Purpose: a red waitress's cap on the robot's white head, 120 a year. It is trim and carries nothing, but it's wiped daily and must not lift at its edges.

All sizes are from the head's centre. Behind it the head is a ball of 121 mm radius. At 0, 30, 60, 82 and 99 mm ahead, its half width is 121, 117, 108, 101 and 96, and its crown is 121, 116, 100, 81 and 69 high. The sections are near-elliptical, with exponents of 2, 2.1, 2.7, 3.6 and 4.4 and their widest lines 0, 0, 2, 6 and 9 mm below centre.

The cap's seat is a band raised 3 mm above that surface. It is at least 110 mm wide and runs over the crown from 88 mm ahead to 72 mm behind. The face window begins below it, so the front edge should be level.

Painting the colour straight on the head would need masking along a curved edge on every one. A separate cap is painted alone and then bonded on, with a crisp edge.

The seat curves both ways and changes from ball to flatter brow. Printed PA12 follows it exactly without a tool, which suits 120 a year. I offset the head's own surface by 3.2 mm for the underside: the band's 3 plus a 0.2 glue line. The cap is 2 mm thick.

It is 110 mm wide, the band's least width, so its sides never overhang. At the back it ends 59 mm behind the centre, 13 mm short of the band's end, with corners rounded by 8 mm. At the front the underside ends on a level line 82 mm high, just above the face, and from there the edge is cut square to the seat through the full 2 mm. A level cut through the cap would meet the sloping brow at about 41° and leave a sharp lip, reaching about 3 mm past the glued underside; a cloth could catch on it and dirt gather beneath. Glue over the whole underside holds the edges down, so there are no screws or clips to collect dirt.

CAD program (CadQuery, mm):

```python
"""Cap."""

import math
import cadquery as cq

BOND = 0.2  # glue line


def polar(radius, angle):
    return radius * math.cos(math.radians(angle)), radius * math.sin(math.radians(angle))


HEAD_R = 121
HEAD = [(-30, 117, -117, 117, 2, 0), (0, HEAD_R, -HEAD_R, HEAD_R, 2, 0), (30, 117, -115, 116, 2.1, 0), (60, 108, -103, 100, 2.7, -2), (82, 101, -95, 81, 3.6, -6), (99, 96, -90, 69, 4.4, -9)]
FACE_Y = 97
CAP_W, CAP_Z, CAP_BACK, CAP_T = 110, 82, 59, 2
CREST_H = 3


def between(rows, at):
    """The row at any station, on a smooth curve through the rows."""
    k = max(i for i in range(len(rows) - 1) if i == 0 or rows[i][0] <= at)
    step = rows[k + 1][0] - rows[k][0]
    t = (at - rows[k][0]) / step

    def rate(i, c):
        a, b = rows[max(i - 1, 0)], rows[min(i + 1, len(rows) - 1)]
        return step * (b[c] - a[c]) / (b[0] - a[0])

    return [(1 - t) ** 2 * ((1 + 2 * t) * rows[k][c] + t * rate(k, c)) + t * t * ((3 - 2 * t) * rows[k + 1][c] + (t - 1) * rate(k + 1, c)) for c in range(1, len(rows[0]))]


def skin_point(rows, at, angle):
    half, low, high, full, mid = between(rows, at)
    c, s = polar(1, angle)
    r = (abs(c) ** full + abs(s) ** full) ** (-1 / full)
    return cq.Vector(half * r * c, mid + r * s * (high - mid if s > 0 else mid - low), at)


def skin_normal(rows, at, angle):
    around = skin_point(rows, at, angle + 1) - skin_point(rows, at, angle - 1)
    return around.cross(skin_point(rows, at + 1, angle) - skin_point(rows, at - 1, angle)).normalized()


def skin_section(rows, at, depth=0):
    """The outline at one station of the surface that lies depth under the skin."""
    plane = cq.Plane.named("XZ")
    points = []
    for angle in range(75, 435, 10):
        normal = skin_normal(rows, at, angle)
        inward = cq.Vector(normal.x, normal.y, 0) * (depth / (1 - normal.z**2))
        points.append(plane.toWorldCoords(skin_point(rows, at, angle) - inward))
    return cq.Wire.assembleEdges([cq.Edge.makeSpline(points, periodic=True, parameters=list(range(len(points) + 1)))])


def skull(depth=0):
    def of_ball(angle):
        r, y = polar(HEAD_R - depth, angle)
        return skin_section([(at, r, -r, r, 2, 0) for at in (-y, 1 - y)], -y)

    front = HEAD[-1][0] + max(depth, 0) / 2
    return cq.Solid.makeLoft([*[of_ball(angle) for angle in range(84, -1, -12)], *[skin_section(HEAD, front * k / 7, depth) for k in range(1, 8)]])


seat = skull(-CREST_H - BOND)
cap = (
    cq.Workplane("XY", origin=(0, (CAP_BACK - FACE_Y + 1) / 2, CAP_Z))
    .rect(CAP_W, CAP_BACK + FACE_Y - 1)
    .extrude(HEAD_R)
    .edges("|Z")
    .fillet(8)
    .intersect(cq.Workplane(obj=skull(-CREST_H - BOND - CAP_T)))
    .cut(cq.Workplane(obj=seat))
)

# The level cut leaves a sharp lip in front: take it off square to the seat, from the underside's level line
lip = cap.faces("<Z").val()
normal = max(seat.Faces(), key=lambda f: f.Area()).normalAt(lip.Center())
wedge = cq.Solid.extrudeLinear(lip, cq.Vector(0, normal.y, normal.z) * (2 * CAP_T))

result = cap.cut(cq.Workplane(obj=wedge))
```
